An air cylinder under a boring machine's deck moves a carriage above it. This part hangs from the carriage and takes the push. Measure from the face of its seat there, midway between the four threads.
- Seat: faces down, 86 mm wide, from 30 mm ahead to 27 mm behind; M8 threads at ±16 mm along the travel and ±29 mm across.
- Deck slot, 37 to 45 mm below: 44 mm wide. Over the 76 mm travel it leaves 34 mm lengthways, centred.
- Cylinder link, 108 mm below: a 14 mm stud along the travel, with a hexagon shoulder behind and a nut in front, 20 mm apart.
- With the nut slack, cylinder and link must drop out downward while this part stays in place.
- Force: 780 N forward, 650 N back, ten times a minute.
- Dusty surroundings; 300 a year.

The cylinder pulls and pushes on a long arm, so the part is a flange with a leg, thickest at the root. There the leg measures 28 × 40 mm. With 780 N acting 94.5 mm below, the stress is 780 × 94.5 / (40 × 28² / 6), or 14 MPa.

Ductile iron stands the reversing load and the knocks at each end of the stroke better than grey iron. Sand casting forms flange, leg and the fillet between them in one piece, and a pattern pays at 300 a year.

The leg tapers by 1° a side as draft. In the deck's slot it keeps more than 2 mm clear at the sides and 3 mm at the ends of the travel.

Its lower end is milled to 20 mm between the stud's shoulder and nut. A slot 14.5 mm wide, open at the bottom, makes it a fork, so the cylinder drops out once the nut is slack.

The flange is 54 × 80 mm and 12 mm thick under the spot-faced screw heads.

CAD program (CadQuery, mm):

```python
"""Leading block."""

import cadquery as cq

CLEAR = {4: 4.5, 5: 5.5, 6: 6.6, 8: 9, 10: 11, 14: 14.5}
OUTER_DRAFT = 1
CAST_R = 3
STOCK = 2.5
SPOT_D = 17
SPOT_DEPTH = 1.5
STAND_H = 608
FEED_H = 49
LEAD_TOP = 765
LEAD_FLANGE = (54, 80, 12)
LEAD_LEG = (20, 36)
LEAD_ROOT = (28, 40)
LEAD_FORK = 20
LEAD_BOLTS = (32, 58)
FEED_Z = STAND_H + FEED_H
LEAD_DROP = LEAD_TOP - FEED_Z


def drafted(z, length, width, corner_r, depth):
    """A cast form that narrows downwards from the plane at z."""
    profile = cq.Sketch().rect(width, length).vertices().fillet(corner_r)
    return (
        cq.Workplane("YX", origin=(0, 0, z))
        .placeSketch(profile)
        .extrude(depth, taper=OUTER_DRAFT)
    )


def leading_block_casting():
    root = -LEAD_FLANGE[2] - SPOT_DEPTH
    flange = drafted(STOCK, LEAD_FLANGE[0], LEAD_FLANGE[1], 6, STOCK - root)
    leg = drafted(root, *LEAD_ROOT, 5, root + LEAD_DROP + LEAD_FORK)
    leg = leg.faces("<Z").edges().fillet(2)
    # the edges where the leg stands on the flange
    x, y = LEAD_ROOT[0] / 2 + 1, LEAD_ROOT[1] / 2 + 1
    around_root = cq.selectors.BoxSelector(
        (-x, -y, root - 0.5), (x, y, root + 0.5), boundingbox=True
    )
    return flange.union(leg).edges(around_root).fillet(CAST_R)


# machined top face
lead = leading_block_casting().cut(
    cq.Workplane("XY").box(
        2 * LEAD_FLANGE[0], 2 * LEAD_FLANGE[1], 2 * STOCK, centered=(True, True, False)
    )
)

# bolt holes, spotfaced from below
lead = lead.cut(
    cq.Workplane("XY")
    .rarray(*LEAD_BOLTS, 2, 2)
    .circle(CLEAR[8] / 2)
    .extrude(-LEAD_FLANGE[2] - SPOT_DEPTH)
)
lead = lead.cut(
    cq.Workplane("XY", origin=(0, 0, -LEAD_FLANGE[2]))
    .rarray(*LEAD_BOLTS, 2, 2)
    .circle(SPOT_D / 2)
    .extrude(-SPOT_DEPTH - CAST_R)
)

# flats on both sides of the leg
cheek = LEAD_ROOT[0] - LEAD_LEG[0] / 2
for s in (-1, 1):
    lead = lead.cut(
        cq.Workplane("XY")
        .box(cheek, LEAD_ROOT[1], 2 * LEAD_FORK)
        .translate((s * (LEAD_LEG[0] / 2 + cheek / 2), 0, -LEAD_DROP))
    )

lead = lead.cut(
    cq.Workplane("YZ", origin=(0, 0, -LEAD_DROP))
    .circle(CLEAR[14] / 2)
    .extrude(LEAD_LEG[0] / 2, both=True)
)
lead = lead.cut(
    cq.Workplane("XY")
    .box(LEAD_LEG[0], CLEAR[14], LEAD_FORK)
    .translate((0, 0, -LEAD_DROP - LEAD_FORK / 2))
)  # a fork, so that the cylinder drops out

result = lead
```
